This guard covers the upper side of a spinning spray disc on a drone, against knocks and the rotor's downwash. It lies against the flat underside of a round housing 45 mm across; that face is the datum. The disc is 88 mm across, and the tips of its teeth reach up to 14 mm below the datum; drops must leave sideways without touching anything. On a 16.5 mm radius, a 4 mm feed tube comes down at 0°, three M3 screws go up at 60°, 180° and 300°, and the housing drains at 120° and 240°. In the middle, the heads of the motor's screws reach out to a radius of 10.3 mm. Everything is wet with crop chemicals. 1,600 a year.

The guard has to overhang the disc yet leave its rim free. It flares to 96 mm, 4 mm beyond the disc all round, and ends 12.5 mm below the housing, so the teeth run 1.5 mm lower and throw their drops out underneath.

A 2.5 mm web lies under the housing and is clamped by the housing's own three screws, so it needs no fixings of its own. A low lip round the housing centres it. The middle is open to 24 mm, clear of the motor's screws. Three 4.4 mm holes serve the feed tube and the two drains.

At 1,600 a year a simple two-part mould should pay. It parts at the rim, and flare and lip slope so that the guard draws straight off. Glass-filled nylon keeps the thin flare stiff against knocks.

CAD program (build123d, mm):

```python
"""Atomizer guard. Lies under the housing's floor, and flares out over the disc.

z points up, and the datum, the housing's underside, is at z = -220.5.
"""

import math
from build123d import *

CLEAR = {2.5: 2.9, 3: 3.4, 4: 4.5, 5: 5.5, 6: 6.6, 8: 9}
SHELL_D = 45
SHELL_WALL = 2.5
SHELL_FLOOR = -218
FLARE_D = 96
FLARE_Z = (-228, -233)
GUARD_BORE, GUARD_BOSSES, GUARD_BOSS_R = 24, 4, 40
NOZZLE_R = 16.5
FEED_D = 4
UP = (Align.CENTER, Align.CENTER, Align.MIN)
PLUS_Z = (0, 0, 1)


def sin(angle):
    return math.sin(math.radians(angle))


def cos(angle):
    return math.cos(math.radians(angle))


def facing(point, way):
    """A place whose z axis points along way."""
    return Location(Plane(Vector(point), z_dir=Vector(way)))


def rods(points, along, d, length, mode=Mode.ADD):
    with Locations(*[facing(p, along) for p in points]):
        Cylinder(d / 2, length, align=UP, mode=mode)


def holes(points, along, d, depth):
    rods(points, along, d, depth, Mode.SUBTRACT)


def outline(points, plane=Plane.XY, radius=0, inset=0):
    """A sketch of one polygon, with rounded corners or drawn in."""
    turn = sum(a[0] * b[1] - a[1] * b[0] for a, b in zip(points, points[1:] + points[:1]))
    with BuildSketch(plane) as sketch:
        Polygon(*(points if turn > 0 else points[::-1]), align=None)
        if inset:
            offset(amount=-inset, kind=Kind.INTERSECTION)
        if radius:
            fillet(sketch.vertices(), radius)
    return sketch.sketch


def spin(profile, mode=Mode.ADD):
    """Revolves a profile of (radius, z) about the z axis."""
    revolve(outline(profile, Plane.XZ), Axis.Z, mode=mode)


SHELL_UNDER = SHELL_FLOOR - SHELL_WALL
FLOOR_HOLES = [(NOZZLE_R * cos(60 * n), NOZZLE_R * sin(60 * n)) for n in range(6)]  # the feed tube, then tie screws and drains in turn
TIE_SCREWS = FLOOR_HOLES[1::2]
GUARD_UNDER = SHELL_UNDER - SHELL_WALL
GUARD_SKIRT = [(FLARE_D / 2 - SHELL_WALL, FLARE_Z[1]), (FLARE_D / 2 - SHELL_WALL - 0.2, FLARE_Z[0] - 1.6), (FLARE_D / 2 - 6, FLARE_Z[0] + 0.6), (SHELL_D / 2 + 7, GUARD_UNDER)]

with BuildPart() as guard:
    spin([(GUARD_BORE / 2, GUARD_UNDER), (GUARD_BORE / 2, SHELL_UNDER), (SHELL_D / 2 + 0.15, SHELL_UNDER), (SHELL_D / 2 + 0.25, SHELL_FLOOR), (SHELL_D / 2 + 2.2, SHELL_FLOOR), (SHELL_D / 2 + 4, SHELL_UNDER + 1),
          (FLARE_D / 2 - 5, FLARE_Z[0] + 3), (FLARE_D / 2 - 0.2, FLARE_Z[0]), (FLARE_D / 2, FLARE_Z[1]), *GUARD_SKIRT])
    with Locations((0, 0, FLARE_Z[0] + 2)):
        with PolarLocations(GUARD_BOSS_R, GUARD_BOSSES, 45):
            Cone(2.6, 2.3, 5, align=UP)
    holes([(x, y, GUARD_UNDER) for x, y in FLOOR_HOLES[::2]], PLUS_Z, FEED_D + 0.4, SHELL_WALL)
    holes([(x, y, GUARD_UNDER) for x, y in TIE_SCREWS], PLUS_Z, CLEAR[3], SHELL_WALL)

result = guard.part
```
